The battery bay of a tow tractor needs a bottom that ties its four walls together and lets spilled water or acid run out. Measured from the floor, the truck's centre plane and its lengthwise datum, the two bulkheads face each other at x = 210 and 538 mm, and the side walls' inner faces lie 387 mm to either side. Frame arms below reach up to 60 mm and cables above come down to 90 mm, so the part must stay between them. The battery runs on its own rollers and doesn't load it, but the chassis bends by up to 2.5 kN m on a bump, over a bay about 840 mm deep. We build 250 trucks a year.

The part has to close a rectangle and join all four walls, so it is a flat plate of 328 x 774 mm, laser-cut from S235 and welded along every edge. It needs no bends or tabs: the welding jig locates it.

As the lower chord of the bay it carries about 2.5 kN m / 0.84 m = 3 kN. Across the drains its section is (774 - 60) x 12 = 8,568 mm², so the stress is under 1 MPa. Strength therefore doesn't set the 12 mm. The thickness helps the plate to stay flat while four edges are welded, and it leaves room for the fillets. From 66 to 78 mm high, it clears the arms by 6 mm and the cables by 12.

Two 30 mm holes, 150 mm either side of the middle, drain the bay and are too large to clog easily. The plate is powder-coated with the finished frame.

The model, in CadQuery:

```python
"""Bay floor."""

import cadquery as cq

SIDES = (-1, 1)
HALF = 395
SIDE_T = 8
INSIDE = HALF - SIDE_T
BAY_FRONT = 210
BAY_REAR = 538
BAY_FLOOR_Z, BAY_FLOOR_T = 66, 12

result = (
    cq.Workplane("XY", origin=((BAY_FRONT + BAY_REAR) / 2, 0, BAY_FLOOR_Z))
    .rect(BAY_REAR - BAY_FRONT, 2 * INSIDE)
    .pushPoints([(0, s * 150) for s in SIDES])
    .circle(30 / 2)  # drains
    .extrude(BAY_FLOOR_T)
)
```
